Between a farm carrier's steel deck and the control cabinet on it, this part keeps hose water and mud out (IP55); it should also cover the ledge of deck that shows in front of the cabinet and beside it. With x from the middle and y rearward from the cabinet's front face, the cabinet is 680 mm wide and 310 deep, with its front corners cut off by 70 x 70 mm, and stands on a rim 24 mm wide. Seven M6 studs pass through at (0, 12.5), (±250, 12.5), (±327.5, 85) and (±290, 297.5), each in a ring 12 mm across and 2 mm high that stops the cabinet. With the bumper's edge round it, the deck reaches x = ±380 and y = -32, with front corners of 75 mm radius. Behind y = 220 it narrows to ±340, and it ends at y = 310. Cables rise inside the rim. 120 a year.

One sheet can do both jobs. I use closed-cell EPDM foam 3 mm thick, which the cabinet squeezes to the 2 mm of the rings and which soaks up no water.

Inside, the mat ends with the cabinet's rim, 24 mm in from its faces, so the whole rim seals and the cables have a free opening. Outside, it runs on over the ledge to 10 mm from the bumper's face, with 65 mm corners that keep that margin even round the bend. Behind the ledge it follows the narrower deck. The cabinet holds only the strip under its rim, so the mat is glued to the deck: loose, the foam on the ledge, up to 59 mm wide at the front corners, would lift under a hose.

The seven holes are 12.5 mm, to fit over the rings. They lie in the middle of the squeezed strip, with at least 5 mm of foam on each side. The mat is cut in one piece, 740 x 332 mm, so there is no joint under the cabinet.

The model, in CadQuery:

```python
"""Deck mat. The black rim on the bumper; it seals under the cabinet."""

import math
import cadquery as cq

FOAM_T = 3
SPACER_HOLE = 12.5
BUMPER_X = 380
BUMPER_FRONT = -32
BUMPER_END = 220
BUMPER_R = 75
MAT_INSET = 10
CAB_X = 340
CAB_DEPTH = 310
CAB_CHAMFER = 70
CAB_BASE_W = 24
CAB_STUDS = [(way * x, y) for way in (1, -1) for x, y in ((250, 12.5), (327.5, 85), (290, 297.5))] + [(0, 12.5)]


def plate(points, thickness):
    """A polygonal plate through (x, y), or (x, y, corner radius)."""
    body = cq.Workplane("XY").polyline([p[:2] for p in points]).close().extrude(thickness)
    for x, y, r in (p for p in points if len(p) == 3):
        body = body.edges(cq.selectors.NearestToPointSelector((x, y, thickness / 2))).fillet(r)
    return body


def deck_plate(inset, hole, thickness):
    x, front, r = BUMPER_X - inset, BUMPER_FRONT + inset, BUMPER_R - inset
    body = plate([(-x, front, r), (x, front, r), (x, BUMPER_END), (CAB_X, BUMPER_END, 5), (CAB_X, CAB_DEPTH, 3), (-CAB_X, CAB_DEPTH, 3), (-CAB_X, BUMPER_END, 5), (-x, BUMPER_END)], thickness)
    holes = cq.Workplane("XY").pushPoints(CAB_STUDS).circle(hole / 2).extrude(thickness)
    return body.cut(holes)


def cabinet_plan(inset=0):
    """The cabinet's outline from above, that far inside its outer face."""
    x, corner = CAB_X - inset, CAB_CHAMFER + inset * math.tan(math.pi / 8)
    return [(-x, CAB_DEPTH), (-x, corner), (corner - CAB_X, inset), (CAB_X - corner, inset), (x, corner), (x, CAB_DEPTH)]


def cabinet_inside(inset, rear, r, thickness):
    a, *corners, b = cabinet_plan(inset)
    return plate([(a[0], CAB_DEPTH - rear), *[(*p, r) for p in corners], (b[0], CAB_DEPTH - rear)], thickness)


mat = deck_plate(MAT_INSET, SPACER_HOLE, FOAM_T).cut(cabinet_inside(CAB_BASE_W, CAB_BASE_W, 10, FOAM_T))

result = mat
```
